In a digital gauge this part ties a flat scale to the measuring spindle, 4.47 mm across with an M2 cross thread. From the point where the spindle's axis (x) meets that of a sideways 2 x 14 mm pin (y), in mm: the scale, 21.8 x 12 x 1, is centred at x 2.8 with its upper face at z 6.9, 0.2 under a fixed reader; the pin ends at y 18 in a slot that stops rotation. At full travel the part itself must meet a fixed face at x 13.8, which reaches up to z 5.4, with 100 N; changing a tip twists the spindle with 0.1 N m. Below the axis there is 2.7 of room, and 6.0 between y −8.8 and 5.2; 30,000 a year, inside a sealed case.

The scale's face must be parallel to the spindle, and the pin square to it, so one piece holds all three. Zinc die casting gives the thin plate and the bosses in one shot. Only the scale's face and the holes are machined.

- The plate, 22 x 12 x 1.5 mm, has its top at z 5.75, which leaves 0.15 mm for adhesive to take up the scale's tolerance.
- Its front end is the stop. The direct stress is 100 / 18 = 6 MPa, and landing on the lower edge adds about 17 MPa of bending.
- An 8 x 8 mm block has a 4.5 mm bore for the spindle. A 2.2 mm hole from below takes an M2 screw, within the deeper room.
- An arm reaches out to y 9 and holds 5 mm of the pin in a 1.98 mm press seat. The pin stops on a step, so its length outside is fixed. At the slot, 0.1 N m loads it with about 6 N.

The part in CadQuery (millimetres):

```python
"""Scale carrier."""

import cadquery as cq

AXIS_Z = 7.5
STROKE = 13.4  # the 12.7 range and 0.7 of overtravel
BODY_DRAFT = 1.5
BOSS_X = 20.5
PORT_Z = 17.6
SOCKET_DROP = 1.4
BOARD_T = 1.6
BOARD_TOP = PORT_Z - SOCKET_DROP
BOARD_Z = BOARD_TOP - BOARD_T
SCALE_L = 22
SCALE_W = 12
SCALE_T = 1
SCALE_GAP = 0.2
SCALE_X = BOSS_X - STROKE - SCALE_L / 2
SCALE_Z = BOARD_Z - SCALE_GAP - SCALE_T
BOND = 0.15  # the scale's face is set from the spindle's bore in a jig; the conductive glue earths its screen and takes up the laminate's tolerance
PLATE_Z = SCALE_Z - BOND
GUIDE_D = 4.5
CARRIER_X, BLOCK_L, BLOCK_W, BLOCK_BACK, PLATE_T = -STROKE / 2, 8, 8, 3.75, 1.5
ARM_L = 9
ARM_W = 4.6
PIN_D = 2
PIN_Y = 4
CROSS_HOLE_D = 2.2
PIN_SEAT_D, PIN_PILOT_D = PIN_D - 0.02, 1.5  # the pin is pressed home on the step between them


def hanging(plan, z, depth, taper):
    """A plan that hangs down from height z and narrows by its draft."""
    prism = cq.Workplane("XY").placeSketch(plan).extrude(depth, taper=taper)
    return prism.mirror("XY").translate((0, 0, z))


def carrier_casting():
    """Its origin is where the spindle's axis meets the guide pin's."""
    under = PLATE_Z - PLATE_T - AXIS_Z
    block = cq.Sketch().rect(BLOCK_L, BLOCK_W).vertices().fillet(0.8)
    arm = cq.Sketch().push([(0, ARM_L / 2)]).rect(ARM_W, ARM_L).reset().vertices().fillet(0.6)
    plate = cq.Sketch().rect(SCALE_L, SCALE_W).vertices().fillet(1)
    return (
        cq.Workplane("XY", origin=(SCALE_X - CARRIER_X, 0, under))
        .placeSketch(plate)
        .extrude(PLATE_T, taper=BODY_DRAFT)
        .union(hanging(block, under, under + BLOCK_BACK, BODY_DRAFT))
        .union(hanging(arm, under, under + ARM_W / 2, BODY_DRAFT))
    )


guide_bore = cq.Workplane("YZ").circle(GUIDE_D / 2).extrude(BLOCK_L, both=True)
arm_end = cq.Workplane("XZ", origin=(0, ARM_L, 0))
pin_seat = arm_end.circle(PIN_SEAT_D / 2).extrude(ARM_L - PIN_Y, combine=False)
pin_pilot = arm_end.circle(PIN_PILOT_D / 2).extrude(ARM_L, combine=False)
cross_hole = cq.Workplane("XY").circle(CROSS_HOLE_D / 2).extrude(-BLOCK_BACK)

carrier = (
    carrier_casting()
    .cut(guide_bore)
    .cut(pin_seat)
    .cut(pin_pilot)
    .cut(cross_hole)
)

result = carrier
```
